- Job: the grip of a double-ended facial roller, held like a pen, with a roller head fixed on each end.
- Neighbours: two brass cups, 10.4 mm outside, on one axis with their mouths facing each other 61.5 mm apart. Each socket is 9.5 mm across at the mouth, 8.9 mm at 0.6 mm deep and 8.3 mm at its flat floor, 7 mm deep. The floor corner has a 0.3 mm radius.
- Loads: 50 N pull on either head; 0.36 N·m of bending at a socket mouth.
- Grip thickness 8 to 13 mm; mass no more than 25 g.
- Polished jade green, cool to the touch, and safe with face oil, daily rinsing and storage at 4 °C.
- 200,000 a year.

The cool touch rules out plastic, and 25 g rules out solid steel: this volume, about 6.4 cm³, would weigh 50 g. In aluminium 6061-T4 it weighs about 17 g. I make it solid, from a slug tapered at both ends between two dies, then polish it and anodise it green.

The visible part swells in one arc from 9.4 mm at the cups to 11.5 mm in the middle, which gives the fingers a shape to settle on.

Each end follows its socket with 0.05 mm a side for epoxy: a short cone down to 8.8 mm, then a taper to 8.2 mm at 7 mm, where it seats on the floor. The taper lets air and spare glue out until it is home. A parallel plug would trap them. The tip is rounded by 1 mm, so it clears the corner of the socket. At 50 N the straight taper's 144 mm² of glue carries 0.35 MPa.

The model, in CadQuery:

```python
"""Handle."""

import cadquery as cq

HANDLE_D, HANDLE_END_D, HANDLE_BARE = 11.5, 9.4, 61.5
SPIGOT_D, SPIGOT_TIP_D = 8.8, 8.2  # tapered, so that air and spare glue pass until it is home
SPIGOT_STEP, SPIGOT_R = 0.6, 1  # the cone down to it, the rounding of its tip
FERRULE_L = 10
FLOOR_T = 3  # the floor of the ferrule (the brass cup), which seats the handle
SPIGOT_L = FERRULE_L - FLOOR_T
SPIGOT = [(HANDLE_END_D / 2, 0), (SPIGOT_D / 2, SPIGOT_STEP), (SPIGOT_TIP_D / 2, SPIGOT_L)]  # radius, depth in the ferrule

neck, end = HANDLE_BARE / 2, HANDLE_BARE / 2 + SPIGOT_L
top = [(r, neck + depth) for r, depth in SPIGOT]
bottom = [(r, -neck - depth) for r, depth in reversed(SPIGOT)]

handle = (
    cq.Workplane("XZ")
    .polyline([*top, (0, end), (0, -end), *bottom])
    .threePointArc((HANDLE_D / 2, 0), (HANDLE_END_D / 2, neck))
    .close()
    .revolve(360, (0, 0), (0, 1))
    .faces("<Z or >Z")
    .edges()
    .fillet(SPIGOT_R)
)

result = handle
```
